- A deck inside a sealed charger: it carries high-voltage switchgear and screens the control board above from a 100 kHz power board below.
- Datum u, v: u runs away from the central transformers, v across.
- The power board starts at u = 0. The control board lies 40 mm above the plate and reaches from the transformers out to u = 41.
- Supports: 7 mm hexagon pillars with M4 threads at u = 10 and 152, v = ±97, earthed to the chassis.
- Contactors, 0.19 kg each, at u = 126, v = 12 and 62; M4 ears at ±27 mm along u. Screws are driven from above only.
- A fuse insulator at u = 126, v = −74, held by an M6 screw from below.
- Openings: thick coil leads rise at u below 25, v = −80 to 80; a wire plug sits at u = 98, v = −35.
- The same plate is used on both sides of the charger; one side has only the contactor at v = 12.
- Room: u = 0 to 200, v = ±113, less the way of the power board's main leads, which rise at about u = 170, v = −54 to 83.
- 8,000 a year, no budget for a press tool.

Everything here is holes and cut-outs in one plane, so a laser-cut flat plate needs no tool. Galvanised steel, 2 mm thick, screens the field, bonds to earth through the pillars and is a good base for clinched nuts. Those nuts matter, since nobody can reach under the plate once it is in.

The plate measures 157 × 208 mm and ends 7 to 8 mm beyond the pillars' centres. Four 5.4 mm holes take clinch nuts for both contactors. The side with one contactor leaves two of them empty, and one plate serves both sides. The insulator gets a 6.6 mm hole.

Toward the transformers a notch, 170 mm long and reaching to u = 28, passes the coil leads. It leaves arms 19 mm wide to the two inner pillars. It is also a gap in the screen: over half of the control board's overlap with the power board faces this opening. Whether the control board works undisturbed there must be measured at full power. A window of 20 × 40 mm stands over the wire plug. Inner corners are rounded 4 to 6 mm. The laser leaves square, sharp edges, and the outermost coil leads pass within 5 mm of the notch's ends. The edges of the outline, the notch and the window are therefore deburred and broken by 0.3 mm on both faces, so that none cuts into the leads' insulation. The four holes for clinch nuts must keep their sharp edges, since the nuts hold by the metal at the rim.

The model, in build123d:

```python
"""Shield plate."""

import math
from build123d import *

DRAFT = 1
M4_HOLE = 4.5
M6_HOLE = 6.6
CLINCH_HOLE = 5.4
SHEET = 2
EDGE_BREAK = 0.3
BRIDGE_W = 208
POSTS = [(u, v) for u in (10, 152) for v in (-97, 97)]
GATE_PLUG = (98, -35)
GEAR_U = 126
CONTACTOR_V = (12, 62)
CONTACTOR_EAR = 27
POLE = 10
FUSE_PITCH = 76
FUSE_V = CONTACTOR_V[0] - POLE - FUSE_PITCH / 2
INSULATOR_V = FUSE_V - FUSE_PITCH / 2


def lean(height, draft=DRAFT):
    return abs(height) * math.tan(math.radians(draft))


def cut(shape):
    add(shape, mode=Mode.SUBTRACT)


def block(width, length, corner, z0, z1, draft=0, at=((0, 0),)):
    """Blocks that narrow by their draft from z0 to z1."""
    with BuildPart() as one:
        for z in (z0, z1):
            less = lean(z - z0, draft)
            with BuildSketch(Plane.XY.offset(z)) as outline:
                Rectangle(width - 2 * less, length - 2 * less)
                if corner:
                    fillet(outline.vertices(), corner - less)
        loft(ruled=True)
    return [Pos(*place) * one.part for place in at]


def post(d, z0, z1, draft=0, at=((0, 0),)):
    """Round bosses or holes that narrow by their draft from z0 to z1."""
    one = turned((0, z0), (d / 2, z0), (d / 2 - lean(z1 - z0, draft), z1), (0, z1))
    return [Pos(*place) * one for place in at]


def turned(*profile):
    with BuildPart() as part:
        with BuildSketch(Plane.XZ):
            Polygon(*profile, align=None)
        revolve()
    return part.part


with BuildPart() as part:
    add(block(157, BRIDGE_W, 4, 0, SHEET, at=[(81.5, 0)]))
    cut(block(56, 170, 6, 0, SHEET) + block(20, 40, 4, 0, SHEET, at=[GATE_PLUG]))  # for the coils' leads and the gate harness
    levels = part.edges().group_by(Axis.Z)
    chamfer(levels[0] + levels[-1], EDGE_BREAK)  # spares the leads; the holes come after it, since clinch nuts need sharp rims
    cut(post(M4_HOLE, 0, SHEET, at=POSTS) + post(M6_HOLE, 0, SHEET, at=[(GEAR_U, INSULATOR_V)]))
    cut(post(CLINCH_HOLE, 0, SHEET, at=[(GEAR_U + s * CONTACTOR_EAR, v) for v in CONTACTOR_V for s in (-1, 1)]))

result = part.part
```
